A toy tank carries 100 g of cargo, up to 55 × 55 × 10 mm, in an open box under its rear deck. Take the hatch's hinge axis and the centre plane as datum. The hatch's two lugs start 33.7 mm out on each side, each on a knurled 2 mm steel pin 16 mm long that this part must grip, and at 90° the hatch's tail needs a stop behind the axis. The spring that lifts the hatch bears down with about 1 N, 10.5 mm ahead of the axis and 35 to 42 mm to one side. The box hangs from four deck bosses for 2.6 mm screws, 8.8 mm below the axis: at ±40 mm, 68 mm ahead, and at ±43.5 mm, 20 mm ahead. Two more such screws come up from the hull at ±26 mm, 6 mm ahead, to a joint 10.9 mm below the axis, and hold the toy's tail together. Wires pass 12 mm below the axis. Plan for 50,000 a year.

The part is cargo box, hinge carrier and tail joint at once, so I mould it in one piece of ABS. The box has a 1.7 mm floor and walls that thin from 2.1 to about 1.7 mm toward the top. Inside it is 62 mm wide at the front, 71 mm at the rear and 64 mm long. Its walls rise to the underside of the deck, so nothing falls out sideways.

Behind it a hollow ledge carries the hinge. Each pin is pressed 8.3 mm deep into a 1.98 mm bore, about half its length, with 1.8 mm of plastic behind it. Two slides form these bores. The ledge's rear face ends 2.8 mm behind the axis, where the open hatch's tail lands on it.

Four ears at floor level take the deck screws. Two bosses hang from the ledge down to the hull's joint, each braced by a rib, since the tail's load pulls on them. A small rib outside the box, 10.5 mm ahead of the axis, gives the spring's leg its seat. The box's underside stays 10.5 mm below the axis, clear of the wires.

The model, in CadQuery:

```python
"""Tray. The centre plane is x = 0, and the hinge axis runs along x at y = 80, z = 72.5. The toy's nose points to -y, and z is up."""

import math
import cadquery as cq

SIDES = (1, -1)
WALL = 2.0
DRAFT = 1.0
CORE_DRAFT = 0.6  # ribs and bosses
BOSS = 5.4
PILOT = 2.05
CLEAR = 2.9
PIN = 2.0  # diameter of the hinge pins
KNURL_BORE = 1.98  # a 2 mm shaft holds in it by its knurl, which stands 0.1 proud
TAIL_SCREW = (26, 74, 61.6)
DECK_LINE = [(-146, 45), (-138.5, 60.5), (-133.5, 67.6), (-125, 74), (-113, 79), (-98, 82.6), (-82, 85), (-63, 86.6), (-45, 87.2),
             (-20, 87), (2, 86), (22, 84.6), (44, 82.6), (70, 80), (87, 78), (102, 75.2), (112, 72.6)]
CROWN_R = 450.0
HINGE_Y = 80.0
HINGE_Z = 72.5
HINGE_X = 33.5
HINGE_GRIP = 8.3
HINGE_WALL = 1.8
HATCH_WIRE = 0.5
HATCH_COIL_R = 1.7
TRAY_PLAN = [(31.0, 4.0), (35.6, 68.5)]
TRAY_R = 2.0
TRAY_Z, TRAY_WALL, LEDGE_Z = 62.0, 1.7, 75.2
TRAY_SCREWS = [(40.0, 12.0), (43.5, 60.0)]


def lean(height, degrees=DRAFT):
    return abs(height) * math.tan(math.radians(degrees))


def pair(*spots):
    """Each spot and its mirror image."""
    return [(s * spot[0], *spot[1:]) for spot in spots for s in SIDES]


def plan(level, grow):
    """The tray's rounded outline at that level, set out by grow."""
    corners = TRAY_PLAN + [(-x, y) for x, y in TRAY_PLAN[::-1]]
    return (cq.Workplane("XY", origin=(0, 0, level))
            .polyline(corners).close()
            .offset2D(-TRAY_R).offset2D(TRAY_R + grow))


def rib(spots, length, width, root, tip):
    """Ribs centred on the spots, length (x) by width (y) at the tip and thicker at the root."""
    grow = 2 * lean(tip - root, CORE_DRAFT)
    return (cq.Workplane("XY", origin=(0, 0, root))
            .pushPoints(spots).rect(length + grow, width + grow)
            .extrude(tip - root, taper=CORE_DRAFT))


def closed_section(points, foot):
    """A spline closed by a flat foot at that height."""
    a, b = points[0], points[-1]
    corners = [b, cq.Vector(b.x, b.y, foot), cq.Vector(a.x, a.y, foot), a]
    return cq.Wire.assembleEdges([cq.Edge.makeSpline(points, parameters=list(range(len(points)))),
                                  *(cq.Edge.makeLine(p, q) for p, q in zip(corners, corners[1:]))])


def deck(inset=0.0):
    """All that lies under the crowned deck."""
    line = cq.Edge.makeSpline([cq.Vector(0, y, z) for y, z in DECK_LINE])
    steps = [k / 28 for k in range(29)]
    points = [line.positionAt(t) + cq.Vector(1, 0, 0).cross(line.tangentAt(t)) * -inset for t in steps]
    return cq.Workplane(obj=cq.Solid.makeLoft(
        [closed_section([p + cq.Vector(x, 0, -x * x / (2 * CROWN_R)) for p in points], 25 + inset)
         for x in (-92, -46, 0, 46, 92)]))


TRAY_FLOOR = TRAY_Z + TRAY_WALL
TRAY_BACK = TRAY_PLAN[1][1]

tray = plan(TRAY_Z, TRAY_WALL + 0.3).extrude(88 - TRAY_Z, taper=CORE_DRAFT).intersect(deck(WALL + 0.03))

back = HINGE_Y + PIN / 2 + HINGE_WALL  # the face under it leans in, and the open hatch's tail stops on it
ledge_ends = (cq.Workplane("XY", origin=(0, 80, TRAY_Z))
              .rect(2 * (HINGE_X + 0.1), 40)
              .extrude(80 - TRAY_Z, taper=CORE_DRAFT))
ledge = (cq.Workplane("YZ")
         .polyline([(TRAY_BACK, TRAY_Z), (back - 0.95, TRAY_Z), (back, HINGE_Z), (back - 0.05, LEDGE_Z), (TRAY_BACK, LEDGE_Z)])
         .close()
         .extrude(100, both=True)
         .edges(">Z").edges(">Y").fillet(2.5)
         .intersect(ledge_ends))
tray = tray.union(ledge)

# A rib for the leg of the hatch's spring
tray = tray.union(rib([(HINGE_X + 5.25, TRAY_BACK + 1)], 7.5, 1.5, TRAY_Z, HINGE_Z - HATCH_COIL_R - HATCH_WIRE / 2))

# Ears for the deck's bosses
ears = (cq.Workplane("XY", origin=(0, 0, TRAY_Z))
        .pushPoints(pair(*[(x - (8.5 - 3.4) / 2, y) for x, y in TRAY_SCREWS]))
        .rect(8.5 + 3.4, 2 * 3.4)
        .extrude(TRAY_WALL)
        .edges("|Z").fillet(3))
tray = tray.union(ears)

tray = tray.cut(plan(TRAY_FLOOR, -0.1).extrude(90 - TRAY_FLOOR, taper=-CORE_DRAFT))

# The room under the tray's ledge, less the sleeves that hold the hinge pins
room_y0, room_y1 = TRAY_BACK + 2, HINGE_Y + 0.6
room = (cq.Workplane("XY", origin=(0, (room_y0 + room_y1) / 2, TRAY_Z - 1))
        .placeSketch(cq.Sketch().rect(2 * (HINGE_X - 3), room_y1 - room_y0).vertices().fillet(1))
        .extrude(LEDGE_Z - TRAY_WALL - (TRAY_Z - 1), taper=DRAFT))
sleeve_x0, sleeve_x1 = HINGE_X - HINGE_GRIP - 1.5, HINGE_X + 4
sleeves = (cq.Workplane("XY", origin=(0, 0, LEDGE_Z + 1))
           .pushPoints(pair(((sleeve_x0 + sleeve_x1) / 2, HINGE_Y + 0.5)))
           .rect(sleeve_x1 - sleeve_x0, 9)
           .extrude(HINGE_Z - PIN / 2 - HINGE_WALL - (LEDGE_Z + 1), taper=DRAFT))
tray = tray.cut(room.cut(sleeves))

# Bosses for the tail screws, each with a rib
x, y, z = TAIL_SCREW
root = LEDGE_Z - 1
posts = (cq.Workplane("XY", origin=(0, 0, root))
         .pushPoints(pair((x, y)))
         .circle(BOSS / 2 + lean(z - root, CORE_DRAFT))
         .extrude(z - root, taper=CORE_DRAFT))
tray = tray.union(posts).union(rib(pair((x, y - 2.85)), 3.2, 2.7, root, TRAY_Z + 0.3))

# The holes in which the tapping screws cut their thread
end = LEDGE_Z - 1.3
wide = PILOT / 2 + 0.03
pilots = (cq.Workplane("XZ", origin=(x, y, 0))
          .polyline([(0, z - 0.02), (wide + 0.2, z - 0.02), (wide, z + 0.2), (wide - lean(end - z, CORE_DRAFT), end), (0, end)])
          .close()
          .revolve(360, (0, 0, 0), (0, 1, 0))
          .mirror("YZ", union=True))
tray = tray.cut(pilots)

clearance = (cq.Workplane("XY", origin=(0, 0, TRAY_Z - 1))
             .pushPoints(pair(*TRAY_SCREWS))
             .circle(CLEAR / 2)
             .extrude(TRAY_WALL + 2))
tray = tray.cut(clearance)

# Straight holes for the hinge pins, with a lead-in at the mouth
r = KNURL_BORE / 2
hinge_seats = (cq.Workplane("XY", origin=(0, HINGE_Y, HINGE_Z))
               .polyline([(HINGE_X + 0.02, 0), (HINGE_X + 0.02, r + 0.2), (HINGE_X - 0.2, r),
                          (HINGE_X - HINGE_GRIP, r), (HINGE_X - HINGE_GRIP, 0)])
               .close()
               .revolve(360, (0, 0, 0), (1, 0, 0))
               .mirror("YZ", union=True))
tray = tray.cut(hinge_seats)

result = tray
```
